The upper arm joins the shoulder (J2) to the elbow (J3) of a 20 kg robot. In mm: Z runs along it from J2's axis, Y along that axis; it lies on the −Y side.
- J2 reducer: 150 pilot, end face at Y −120, twelve M12 threads on a 116 circle, grease hole at its centre. Its fixed flange, 210 across, reaches Y −113.
- J3 reducer at Z 790: seat at Y −127, 124 pilot, twelve 6.6 holes on a 144 circle.
- Loads: 3,250 N m about J2; 76 kg beyond J3, centred near Y 0.
- J2 swings 100° back and 160° forward. Its stop, 40 across, stands 154 from J2, 30° behind straight down, and reaches Y −135; 29 kN.
- J3's stop, 40 across, circles 112 from J3 and reaches Y −125. It comes to 22.5° from the arm's line on each side; 16 kN.
- Cable clamps outside, at Z 190 and 600, each on two M5 screws 36 apart across the arm.
- 6 mm zero pins at Z −118 and 698.
- Coolant splash; 1,500 a year.

The load hangs about 0.2 m beside the arm, so 76 kg twists it with some 150 N m as well as bending it. I make it a closed box, 136 mm wide and about 71 deep at the shank, with 8 mm walls. Ductile iron gives 170 GPa; aluminium has 70, and in this outline even a solid bar of it would be less stiff.

It is sand cast round cores, drafted 1.5°, and milled from both sides. Two 50 mm holes in the inner side, and a 70 mm opening behind the J3 reducer, hold the long core and let its sand out. Rubber caps then close the two holes against coolant. Their seats are milled into the wall, and leave only about 3 mm of it at the edge of the upper one.

The J2 bolts go in from outside, through a 22 mm floor in a round recess. At both ends of J2's travel the stop stands 50° from the arm's line. The lug's flanks lie on radii at 41°, so the 40 mm stop meets them squarely about 1.5° later. J3's lug is 41 mm wide on a broader foot, and leaves its stop about 2 mm at the end of travel.

The model, in CadQuery:

```python
"""Upper arm."""

import math
import cadquery as cq


def polar(d, angle, at=(0, 0)):
    return at[0] + d / 2 * math.cos(math.radians(angle)), at[1] + d / 2 * math.sin(math.radians(angle))


def circle_of(d, count, first=0, at=(0, 0)):
    return [polar(d, first + 360 * k / count, at) for k in range(count)]


def grid(us, vs):
    return [(u, v) for u in us for v in vs]


def moved(points, at):
    return [(at[0] + u, at[1] + v) for u, v in points]


def oblong(u0, u1, v0, v1, r=0):
    return [(u0, v0, r), (u1, v0, r), (u1, v1, r), (u0, v1, r)]


UPPER_LENGTH = 790
CENTRE = (0, 0)
J3_AT = (0, UPPER_LENGTH)
STOCK = 3
DRAFT = 1.5
LEAD = 0.5
PLAY = 0.1
PITCH = {5: 0.8, 6: 1, 8: 1.25}
CLEAR = {12: 13.5}
DRILL_POINT = 140
CLAMP_SCREWS = (-18, 18)
GAUGE_PIN, ZERO = 6, {"J2": (0, -118), "J3": (0, -92)}

J2_CARRIER = 150
J2_FACE = -120
J2_CARRIER_BOLTS = circle_of(116, 12, 15)
ARM_ROWS = [(-106, -214, -120, 106), (12, -222, -120, 105), (110, -235, -123, 94), (220, -237, -146, 76), (330, -237, -162, 69),
            (480, -237, -166, 68), (625, -237, -163, 68), (700, -226, -147, 76), (778, -198, -133, 85), (876, -194, -133, 86)]
ARM_FULLNESS = 5
ARM_WALL, ARM_J2_FACE, ARM_J3_FACE, ARM_RECESS, ARM_PADS = 8, -115, -127, -142, -240
ARM_CLAMPS, CORE_HOLES, CORE_PLUG, CORE_PLUG_SEAT = (190, 600), grid([0], (425, 595)), 56, -168
J3_PILOT = 124
J3_CASE_BOLTS = circle_of(144, 12, 15)
J2_LUG_ANGLE, J2_LUG_CIRCLE = 41, 348  # each flank lies on a radius, so the pin's whole 153 mm is the lever
J2_LUG = [(*polar(d, 90 - J2_LUG_ANGLE), r) for d, r in ((150, 0), (J2_LUG_CIRCLE, 8))] + [(60, 166, 30), (0, 172, 0)]
J2_LUG += [(-x, z, r) for x, z, r in J2_LUG[-2::-1]]
J3_LUG_HALF, J3_LUG_FOOT, J3_LUG_TOP, J3_LUG_END = 20.5, 28, -104, UPPER_LENGTH - 98


def outline(corners, plane="XY", origin=(0, 0, 0)):
    """A closed wire of straight lines with rounded corners."""
    spots, turns = [cq.Vector(*c[:2]) for c in corners], []
    for k, (here, corner) in enumerate(zip(spots, corners)):
        r = corner[2] if len(corner) > 2 else 0
        if not r:
            turns.append([here])
            continue
        a, b = (spots[k - 1] - here).normalized(), (spots[(k + 1) % len(spots)] - here).normalized()
        half = a.getAngle(b) / 2
        turns.append([here + a * (r / math.tan(half)), here + (a + b).normalized() * (r / math.sin(half) - r), here + b * (r / math.tan(half))])
    start = turns[0][-1]
    wire = cq.Workplane(plane, origin=origin).moveTo(start.x, start.y)
    for turn in turns[1:] + turns[:1]:
        wire = wire.lineTo(turn[0].x, turn[0].y)
        if len(turn) > 1:
            wire = wire.threePointArc((turn[1].x, turn[1].y), (turn[2].x, turn[2].y))
    return wire.close()


def drafted(corners, half):
    """A block that narrows both ways from the middle plane of the arm."""
    return outline(corners, "YZ").extrude(half, taper=DRAFT).mirror("YZ", union=True)


def spun(profile, at=(CENTRE,)):
    """Revolves a profile of (radius, y) about the Y direction, at each place."""
    solid = outline(profile).revolve(360, (0, 0), (0, 1)).val()
    return cq.Workplane("XY").newObject([solid.translate(cq.Vector(x, 0, z)) for x, z in at])


def disc(d, start, end, at=(CENTRE,)):
    return spun([(0, start), (d / 2, start), (d / 2, end), (0, end)], at)


def seat(d, level, floor, at=(CENTRE,)):
    """A bore with a chamfer at its mouth."""
    r = d / 2
    return spun([(0, level), (r + LEAD, level), (r, level - LEAD), (r, floor), (0, floor)], at)


def pilot(d, depth, kind):
    """Diameter and depth of the drill that goes ahead of a tap or reamer; other holes keep their own."""
    return (d - PITCH[d], depth + 2 * PITCH[d]) if kind == "tap" else (round(d - 0.2, 1), depth + 1) if kind == "ream" else (d, depth)


def holes(level, at, d, depth, kind="drill", out=1):
    """Holes from a face that looks along +Y, or along -Y where out is -1."""
    drill, deep = pilot(d, depth, kind)
    tip = drill / 2 / math.tan(math.radians(DRILL_POINT / 2))
    step = [(drill / 2, depth), (drill / 2, deep)] if drill < d else []
    profile = [(0, -1), (d / 2, -1), (d / 2, depth), *step, (0, deep + tip)]
    return spun([(radius, level - out * down) for radius, down in profile], at)


def faired(rows, count):
    """Rows at even steps, on curves that pass through the given ones and never overshoot them."""
    steps = [math.hypot(b[0] - a[0], max(abs(v - u) for u, v in zip(a[1:5], b[1:5]))) for a, b in zip(rows, rows[1:])]
    rates = [[(v - u) / h for u, v in zip(a, b)] for a, b, h in zip(rows, rows[1:], steps)]
    slopes = [rates[0], *([2 * p * q / (p + q) if p * q > 0 else 0 for p, q in zip(a, b)] for a, b in zip(rates, rates[1:])), rates[-1]]
    for i in range(count):
        s, k = i * sum(steps) / (count - 1), 0
        while k < len(steps) - 1 and s > steps[k]:
            s, k = s - steps[k], k + 1
        t, h = s / steps[k], steps[k]
        yield [(1 + 2 * t) * (1 - t) ** 2 * a + t * (1 - t) ** 2 * h * p + t * t * (3 - 2 * t) * b + t * t * (t - 1) * h * q for a, b, p, q in zip(rows[k], rows[k + 1], slopes[k], slopes[k + 1])]


def arm_section(along, outer, inner, half):
    """A full, nearly rectangular section of the upper arm, drafted from its middle plane."""
    y, thick, edges, lean = (outer + inner) / 2, (inner - outer) / 2, [], half * math.tan(math.radians(DRAFT))
    for high in (half, -half):
        turns = [k * math.pi / 400 for k in range(401)]
        rise = [math.sin(t) ** (2 / ARM_FULLNESS) if 0 < k < 400 else 0 for k, t in enumerate(turns)]
        fine = [cq.Vector(high * r, y + (thick - lean * r) * math.copysign(abs(math.cos(t)) ** (2 / ARM_FULLNESS), math.cos(t)), along) for t, r in zip(turns, rise)]
        run = [0]
        for a, b in zip(fine, fine[1:]):
            run.append(run[-1] + (b - a).Length)
        spots = [(sum(length <= s for length in run) - 1, s) for s in (run[-1] * k / 12 for k in range(1, 12))]
        points = [fine[0], *(fine[i] + (fine[i + 1] - fine[i]) * ((s - run[i]) / (run[i + 1] - run[i])) for i, s in spots), fine[-1]]
        ways = [cq.Vector(way * high, -lean, 0).normalized() * (run[-1] / 12) for way in (1, -1)]
        edges.append(cq.Edge.makeSpline(points, tangents=ways, parameters=[float(k) for k in range(13)], scale=False))
    return cq.Wire.assembleEdges(edges)


def lofted(rows, count):
    return cq.Workplane(obj=cq.Solid.makeLoft([arm_section(*row) for row in faired(rows, count)]))


def barrel(row, way):
    """Rows that close an end of the upper arm round its joint."""
    along, outer, inner, r = row
    return [(along + way * r * (1 - math.sqrt(1 - f * f)), outer, inner, r * f) for f in (0.12, 0.2, 0.3, 0.4, 0.5, 0.6, 0.7, 0.8, 0.87, 0.93, 0.97, 0.99, 1)][::way]


def ridge(low, high):
    """The space between two drafted ends, low and high along Y, for a pull along X."""
    fall = 200 * math.tan(math.radians(DRAFT))
    corners = [(0, low), (200, low + fall), (200, high - fall), (0, high), (-200, high - fall), (-200, low + fall)]
    return cq.Workplane("XY", origin=(0, 0, -1000)).polyline(corners).close().extrude(2000)


def upper_arm_skin():
    skin = lofted(barrel(ARM_ROWS[0], 1) + ARM_ROWS[1:-1] + barrel(ARM_ROWS[-1], -1), 40)
    for at, r, face, depth in ((CENTRE, 112, ARM_J2_FACE, 48), (J3_AT, 81, ARM_J3_FACE, 36)):  # reducer flanges; J2's rim stands proud of the hub
        skin = skin.union(disc(2 * r, face + 7, face - depth, [at]).intersect(ridge(face - 47, face + 5)))
    # the J2 stop pin meets the two ends of this lug
    lug = outline(J2_LUG, "XZ", (0, ARM_J2_FACE + 7, 0)).extrude(57)
    skin = skin.union(lug.intersect(ridge(ARM_J2_FACE - 40, ARM_J2_FACE + 4)))
    for z in ARM_CLAMPS:
        skin = skin.union(drafted(oblong(ARM_PADS - STOCK, ARM_PADS + 8, z - 14, z + 14, 3), 28))
    # ear and pad for the gauge pin
    skin = skin.union(drafted(oblong(ARM_J2_FACE - 22, ARM_J2_FACE + STOCK, ZERO["J2"][1] - 9, -90, 3), 12))
    skin = skin.union(drafted(oblong(ARM_J3_FACE - 26, ARM_J3_FACE + STOCK, UPPER_LENGTH + ZERO["J3"][1] - 10, UPPER_LENGTH - 70, 3), 12))
    # lug that the J3 stop pin meets, on a wider foot
    skin = skin.union(drafted([(-165, J3_LUG_END, 3), (-165, J3_LUG_END - 62, 3), (J3_LUG_TOP, J3_LUG_END - 24, 5), (J3_LUG_TOP, J3_LUG_END, 3)], J3_LUG_HALF))
    skin = skin.union(drafted([(-168, J3_LUG_END + 28, 3), (-168, J3_LUG_END - 54, 3), (ARM_J3_FACE - 2, J3_LUG_END - 30, 8), (ARM_J3_FACE - 2, J3_LUG_END + 28, 3)], J3_LUG_FOOT))
    return skin


def upper_arm_cores():
    rows = [(along, outer + ARM_WALL, inner - ARM_WALL, half - ARM_WALL) for along, outer, inner, half in ARM_ROWS[2:-2]] + [(778, -188, -150, 62), (830, -183, -152, 44)]
    return (
        lofted(rows, 24)
        .union(disc(70, ARM_J3_FACE + 7, -166, [J3_AT]))
        .union(disc(CORE_PLUG - 6, -155, -195, CORE_HOLES))
        .union(spun([(0, ARM_RECESS - STOCK), (74, ARM_RECESS - STOCK, 4), (74, -242), (0, -242)]))  # recess for the J2 bolts
    )


skin = upper_arm_skin()
cores = upper_arm_cores()
piece = skin.cut(cores)

# J2 face, reducer seat and bolts
piece = piece.cut(outline(oblong(-130, 130, -145, 190, 11), "XZ", (0, ARM_J2_FACE + 8, 0)).extrude(8))
piece = piece.cut(seat(J2_CARRIER + PLAY, ARM_J2_FACE, J2_FACE))
piece = piece.cut(holes(J2_FACE, J2_CARRIER_BOLTS, CLEAR[12], 23))

# J3 face, reducer seat and bolts
piece = piece.cut(outline(oblong(-95, 95, J3_LUG_END + 1, UPPER_LENGTH + 95, 60), "XZ", (0, ARM_J3_FACE + 8, 0)).extrude(8))
piece = piece.cut(seat(J3_PILOT + PLAY, ARM_J3_FACE, ARM_J3_FACE - 6, [J3_AT]))
piece = piece.cut(holes(ARM_J3_FACE, moved(J3_CASE_BOLTS, J3_AT), 6, 14, "tap"))

# J2 zero and J3 zero
piece = piece.cut(holes(ARM_J2_FACE, [ZERO["J2"]], GAUGE_PIN, 24, "ream"))
piece = piece.cut(holes(ARM_J3_FACE, moved([ZERO["J3"]], J3_AT), GAUGE_PIN, 10, "ream"))

# Core plug faces and seats
piece = piece.cut(disc(CORE_PLUG + 14, -160, CORE_PLUG_SEAT, CORE_HOLES))
piece = piece.cut(seat(CORE_PLUG, CORE_PLUG_SEAT, -180, CORE_HOLES))

# Bolt face, and the J2 grease outlet: an M8 port, drilled on into the lubricant
piece = piece.cut(disc(138, ARM_RECESS - STOCK, ARM_RECESS))
piece = piece.cut(holes(ARM_RECESS, [CENTRE], 8, 12, "tap", out=-1))
piece = piece.cut(holes(ARM_RECESS, [CENTRE], 6, 23, out=-1))

# Clamp pads and screws
piece = piece.cut(cq.Workplane("XZ", origin=(0, ARM_PADS, 0)).rect(2000, 2000).extrude(5))
piece = piece.cut(holes(ARM_PADS, grid(CLAMP_SCREWS, ARM_CLAMPS), 5, 14, "tap", out=-1))

result = piece
```
